- Holds the bearings of a track's driving hub in the robot's side plate.
- Datum: the plate's outer face, distances outward. The plate is 10 mm thick, with a 54 mm H7 bore and four M4 through threads on a 64 mm circle. It ends 32 mm below the axis, on a 3 mm floor plate whose edge is flush with its outer face.
- Two 35 × 47 × 7 ball bearings: −10 to −3 and 6 to 13. A 40 × 47 × 4 shaft seal: 14 to 18.
- Inside, a retaining ring on the hub turns at −11.
- Outside, the wheel's face is at 14, with a 60 mm recess that reaches to 22.
- Loads: the track pulls 800 N at 39, the chain 776 N at −23.
- Mud and hose water outside, electronics inside.
- 240 a year.

Two bearings and a seal on one axis make this a turned part. Aluminium is enough: with the track's pull alone, the outer bearing carries 800 × 45.5 / 16 = 2,275 N, and its seat bears 2,275 / (47 × 7) = 7 MPa.

The body passes through the plate with 0.02 mm of play, so the bore centres it and the screws only hold it. A flange 74 mm across and 4 mm thick lies on the plate's outer face and takes the four M4 screws. Nothing in the part seals this seam, and the plate's threads are open to the inside, so the flange is bedded in non-setting flange sealant and the screws in medium threadlocker. Both let go again with hand tools.

A fully round flange would overhang the plate's lower edge by 5 mm and touch the floor plate's edge, so a floor that is slightly too wide would push on it. The flange therefore has a flat 31.5 mm from the axis, midway between two screws, which goes at the bottom and ends 0.5 mm above the floor plate. A second flat opposite lets the housing go on either way up, on both sides of the robot. At the flats, 4 mm of the flange's face is left for the sealant.

Between the bearings a land of 43.5 mm bore, 9 mm long, stops both outer rings. The outer 47 mm seat runs on to the end and takes the seal as well, so one bore serves both. The nose is 54 mm across, with 3.5 mm of wall, and reaches into the wheel's recess with about 3 mm all round.

CAD program (FreeCAD, mm):

```python
"""Hub housing. z runs outward from the robot's middle; the plate's outer face, the brief's datum, is at z = SIDE_X = 144."""

import math
import FreeCAD as App
import Part
from FreeCAD import Vector

HALF, SIDE_T = 134, 10  # half width between the side plates, and their thickness
SIDE_X = HALF + SIDE_T
CLEAR = {2: 2.4, 2.5: 2.9, 3: 3.4, 4: 4.5, 5: 5.5, 6: 6.6}


def polar(r, angle):
    return r * math.cos(math.radians(angle)), r * math.sin(math.radians(angle))


def circle_of(r, angles, z):
    return [Vector(*polar(r, angle), z) for angle in angles]


def evenly(count, first=0):
    return [first + k * 360 / count for k in range(count)]


HOUSING_SCREWS = circle_of(32, evenly(4, 45), SIDE_X + 4)
FLANGE_FLAT = 31.5  # from the axis; the side plate ends at 32, on the floor plate


def turned(points, edge=0.3):
    """Revolves a section of (diameter, z) about Z, with a lead-in chamfer on each square outside corner."""
    section = [Vector(d / 2, 0, z) for d, z in points]
    sense = sum(a.cross(b).y for a, b in zip(section, section[1:] + section[:1]))
    corners = []
    for before, here, after in zip(section[-1:] + section, section, section[1:] + section[:1]):
        a, b = before - here, after - here
        if edge and here.x and abs(a.dot(b)) < 1e-6 and b.cross(a).y * sense > 0 and min(a.Length, b.Length) > 3.4 * edge:
            corners += [here + a.normalize() * edge, here + b.normalize() * edge]
        else:
            corners.append(here)
    outline = Part.Face(Part.makePolygon(corners + corners[:1]))
    return outline.revolve(Vector(0, 0, 0), Vector(0, 0, 1), 360)


def drilled(shape, places, d, depth):
    return shape.cut([Part.makeCylinder(d / 2, depth, place - Vector(0, 0, depth)) for place in places])


# two 6807 bearings and a shaft seal, H7; the flange is bedded in sealant
housing = turned([(47, HALF), (53.98, HALF), (53.98, SIDE_X), (74, SIDE_X), (74, SIDE_X + 4), (54, SIDE_X + 4), (54, 162), (47, 162), (47, 150), (43.5, 150), (43.5, 141), (47, 141)])
housing = drilled(housing, HOUSING_SCREWS, CLEAR[4], 4)
for y in (FLANGE_FLAT, -FLANGE_FLAT - 10):  # two flats, either of which clears the floor plate's edge
    housing = housing.cut(Part.makeBox(74, 10, 4, Vector(-37, y, SIDE_X)))

result = housing
Part.show(result)
```
